Base plate of a small two-wheeled classroom robot. Datum: centre of the top face, x along the axle, y to the rear.
- Floor 18.5 mm below the top face, axle 16.5 mm above it.
- Tyres 70 mm across and 11.6 wide pass through, centred at x = ±49.3.
- Two 11 mm steel balls at y = ±65, centres 11.3 below the top, with 0.2 play. A cup closes each from below: 28 across, recess 24.6 × 1.7 deep, joint face 8.5 below the top.
- M3 holes (3.2) on a 5 mm grid. Motor mounts use x = ±30, y from -25 to 25; posts use (-15, 5) and (15, -5).
- M3 at (±35, ±60.6) and (±18.5, -50). The display's arms rest against a round edge of radius 75.
- Worst load: 25 N down at each rear rim hole, borne by the rear ball.
- Indoors; 6,000 a year.

A flat sheet would do for the holes, but the balls need housings below it. Moulding in ABS gives both in one piece, and all holes and slots lie in the direction of opening.

The sheet is 3 mm thick. At the edge of the ball's housing the load bends it by 25 N × 20 mm = 500 N·mm. About 21 mm of width remains between slot and rim, so the stress is 500/32 = 16 MPa, well within ABS.

The wheel slots are 16.5 × 69 mm. They leave 1.4 mm outside the tyre and 3.5 mm inside, and their corners stay about 9 mm from the rim.

Each ball lies under a domed floor in a well. A small spherical seat of 5.7 mm radius bears on top of the ball, where the dome is about 2 mm thick. A 24.4 mm spigot centres the cup. The wells reach 4 mm past the round edge, so the piece is 158 mm long.

Slots beside the grid let brackets sit between the 5 mm steps.

CAD program (CadQuery, mm):

```python
"""Deck. The part's z = 0 is the underside of the sheet, 3 below the top face; DECK_TOP and the names in _Z are heights above the floor."""

import math
import cadquery as cq

GRID = 5
KIT_HOLE = 3.2  # passes M3
POST_H = 33  # standoffs and motor mounts
DRAFT = 1
TYRE_D = 70
AXLE_Z = TYRE_D / 2
DECK_D, DECK_T = 150, 3
DECK_TOP = AXLE_Z - POST_H / 2
DECK_Z = DECK_TOP - DECK_T
RIM_HOLE_R, RIM_HOLE_ANGLES = 70, (17, 26, 43, 51.5, 60, 69)
WHEEL_SLOT = (40, 56.5, 34.5)  # inner x, outer x, half length
SIDE_SLOT_X, SIDE_SLOT_Y, SIDE_SLOT_L = 65.5, 10.5, 9.5
LONG_SLOTS = ((6.5, 35, 40), (15, 35, 50))  # from x, to x, y
MIDDLE_SLOT = (10, 30)
FIELD_X, FIELD_Y = range(10, 31, GRID), range(-25, 26, GRID)
ODD_HOLES = ((10, 30), (20, 30), (30, 30), (35, 30), (0, 40), (45, 40), (50, 40), (40, 45), (45, 45))
BALL_Y, BALL_D, BALL_PLAY = 65, 11, 0.2
BALL_LIFT = 1.7  # the robot leans on the rear ball, and its tyres stay loaded over a 3.5 step or onto a 3 degree ramp
BALL_Z = BALL_D / 2 + BALL_LIFT
WELL_D, WELL_WALL, WELL_DEEP, DOME_RISE = 28, 2, 6.5, 3
CUP_SEAM_Z = DECK_TOP - WELL_DEEP - WELL_WALL
CUP_SPIGOT_D = 24.4
CUP_SPIGOT_H = 1.5


def place(solid, at):
    return cq.Workplane("XY").pushPoints(at).eachpoint(lambda loc: solid.moved(loc))


def rod(d, z0, z1, at=((0, 0),)):
    """A boss or hole of d at z0 that narrows down toward z1 by the draft."""
    h = z0 - z1
    narrow = d / 2 - h * math.tan(math.radians(DRAFT))
    return place(cq.Solid.makeCone(narrow, d / 2, h, cq.Vector(0, 0, z1), cq.Vector(0, 0, 1)), at)


def polar(r, degrees):
    return r * math.cos(math.radians(degrees)), r * math.sin(math.radians(degrees))


def quadrants(points):
    return sorted({(sx * x, sy * y) for x, y in points for sx in (1, -1) for sy in (1, -1)})


seam, well = CUP_SEAM_Z - DECK_Z, DECK_T - WELL_DEEP
balls, ball, seat = ((0, BALL_Y), (0, -BALL_Y)), BALL_Z - DECK_Z, BALL_D / 2 + BALL_PLAY
r, spigot = WELL_D / 2, CUP_SPIGOT_D / 2
on_seat = lambda x: (x, ball + math.sqrt(seat**2 - x**2))
dome = (
    cq.Workplane("XZ")
    .moveTo(0, well + DOME_RISE)
    .threePointArc((r / 2, well + 0.76 * DOME_RISE), (r, well))
    .lineTo(r, seam)
    .lineTo(spigot, seam)
    .lineTo(spigot, seam - CUP_SPIGOT_H + 0.3)
    .lineTo(spigot - 0.3, seam - CUP_SPIGOT_H)
    .lineTo(spigot - 1.4, seam - CUP_SPIGOT_H)
    .lineTo(spigot - 1.4, well - 0.7)
    .threePointArc((8, well + 0.1), (4.7, well + 0.7))
    .lineTo(4.6, on_seat(3.4)[1])
    .lineTo(*on_seat(3.4))
    .threePointArc(on_seat(1.8), on_seat(0))
    .close()
    .revolve(360, (0, 0), (0, 1))
)

# A well with a domed floor carries each ball; it breaks through the rim.
part = (
    cq.Workplane("XY")
    .circle((DECK_D + 1) / 2)
    .extrude(DECK_T)
    .union(rod(WELL_D + 2 * WELL_WALL, 0, seam, balls))
    .intersect(rod(DECK_D, DECK_T, seam))
    .cut(rod(WELL_D + 0.1, DECK_T, seam, balls))
    .union(place(dome.val(), balls))
)

holes = quadrants([polar(RIM_HOLE_R, a) for a in RIM_HOLE_ANGLES] + [(x, y) for x in FIELD_X for y in FIELD_Y] + list(ODD_HOLES))
inner, outer, half = WHEEL_SLOT
wheel_slots = (
    cq.Workplane("XY")
    .pushPoints(quadrants([((inner + outer) / 2, 0)]))
    .rect(outer - inner, 2 * half)
    .extrude(DECK_T)
    .edges("|Z")
    .fillet(0.8)
)
part = (
    part.cut(wheel_slots)
    .pushPoints(holes)
    .circle(KIT_HOLE / 2)
    .cutBlind(DECK_T)
    .pushPoints(quadrants([(SIDE_SLOT_X, SIDE_SLOT_Y)]))
    .slot2D(SIDE_SLOT_L, KIT_HOLE)
    .cutBlind(DECK_T)
    .pushPoints(quadrants([(SIDE_SLOT_X, 0)]))
    .slot2D(SIDE_SLOT_L, KIT_HOLE, 90)
    .cutBlind(DECK_T)
)
for x0, x1, y in LONG_SLOTS:
    part = part.pushPoints(quadrants([((x0 + x1) / 2, y)])).slot2D(x1 - x0 + KIT_HOLE, KIT_HOLE).cutBlind(DECK_T)
part = (
    part.pushPoints(quadrants([(0, sum(MIDDLE_SLOT) / 2)]))
    .slot2D(MIDDLE_SLOT[1] - MIDDLE_SLOT[0] + KIT_HOLE, KIT_HOLE, 90)
    .cutBlind(DECK_T)
)

result = part
```
